Please design the upright wall of a compressor's oil separator. Oily air enters at a tangent, whirls round a central tube of 70 mm and throws its oil on this wall. The vessel is set to relieve at 10 bar, runs at up to 105 °C and falls under the European pressure vessel rules.

Heights are from the lower edge, on the vessel's axis. There a dished bottom, 219 mm across, is welded on. At 226 mm the head's flange rests on the upper edge, with a spigot 210.4 mm across and 4 mm long. Three steel sockets, 38 mm across, pass through the wall. The air inlet is at 188 mm and comes in along x from the +x side, at y 80. Filler and sight glass point at the axis: 61 mm up at 135° from x, and 35 mm up at 45°. Two legs, 50 mm wide, are welded on at ±x up to 38 mm. Yearly need: 400.

Tube of 219 x 4 mm matches the bottom and is bought ready, so the shell is only sawn to 226 mm: no rolling and no long seam. Its 211 mm bore takes the flange's spigot with 0.3 mm all round, which centres the flange for welding. That holds at the nominal size only: bought tube may be up to 1% off in diameter, about 2 mm, and then the spigot may not go in. So measure each delivery of tube, and turn the spigots 0.6 mm under its smallest bore.

The steel is P355, a pressure vessel grade. At 10 bar the hoop stress away from the holes is 1.0 × 211 / (2 × 4) = 26 MPa. Even three times that at the edge of a hole, 79 MPa, is far below the yield, which is 355 MPa cold and still some 300 MPa at 105 °C.

The three holes are milled to 38.2 mm, 0.1 mm clear of the sockets all round. The inlet's hole runs 80 mm off the axis. Its outer edge is then at 99 mm, close to the wall's inside at 105.5 mm, so the air comes in well to one side of the axis and starts to whirl. Its inner edge, at 61 mm, stays well outside the central tube.

CAD program (build123d, mm):

```python
"""Separator shell. z counts from the machine's floor: the shell's lower edge is at z = 722."""

import math
from build123d import *

UP = (0, 0, 1)
DOWN = (0, 0, -1)
RIGHT = (1, 0, 0)
HOME = Location()
CUT = Mode.SUBTRACT
ELBOW_RISE = 38
AIR_END_X = 662
ROTOR_CENTRES = 56
SEP_X = 555
SEP_D = 219
SEP_WALL = 4
SEP_BOTTOM_Z = 722
SEP_TOP_Z = 970
SEP_RING_T, SEP_SPIGOT_L = 26, 4  # the flange's thickness with its spigot, and the spigot's length
SWIRL_Y, SWIRL_Z, FILLER_ANGLE, FILLER_Z, SIGHT_Z, OIL_SOCKET_R, WIDE_SOCKET_D = 80, 910, 135, 783, 757, 124, 38


def at(origin=(0, 0, 0), z=UP, x=None):
    """A place: its origin, and the ways of its z and x axes."""
    return Plane(Vector(origin), x_dir=x or (RIGHT if abs(Vector(z).X) < 1e-9 else Vector(UP).cross(Vector(z))), z_dir=z).location


def polar(radius, degrees):
    return radius * math.cos(math.radians(degrees)), radius * math.sin(math.radians(degrees))


def circle(x, y, d):
    return Wire.make_circle(d / 2, Plane((x, y, 0)))


def prism(wires, z0, z1, mode=Mode.ADD, place=HOME, pierced=()):
    """Extrudes one outline, or each of several, from z0 to z1."""
    add([place * Pos(0, 0, z0) * Solid.extrude(Face(w, list(pierced)), (0, 0, z1 - z0)) for w in (wires if isinstance(wires, list) else [wires])], mode=mode)


MESH_X = ROTOR_CENTRES / 2
SWIRL_MOUTH = at((AIR_END_X + MESH_X - ELBOW_RISE - SEP_X, SWIRL_Y, SWIRL_Z), RIGHT, DOWN)
OIL_MOUTHS = [at((*polar(OIL_SOCKET_R, a), z), (*polar(1, a), 0), UP) for a, z in ((FILLER_ANGLE, FILLER_Z), (FILLER_ANGLE - 90, SIGHT_Z))]

with BuildPart() as shell:
    prism(circle(0, 0, SEP_D), SEP_BOTTOM_Z, SEP_TOP_Z - SEP_RING_T + SEP_SPIGOT_L, pierced=[circle(0, 0, SEP_D - 2 * SEP_WALL)])
    for mouth, depth in ((SWIRL_MOUTH, 70), *[(m, 30) for m in OIL_MOUTHS]):
        prism(circle(0, 0, WIDE_SOCKET_D + 0.2), -depth, 0, CUT, mouth)

result = shell.part
```
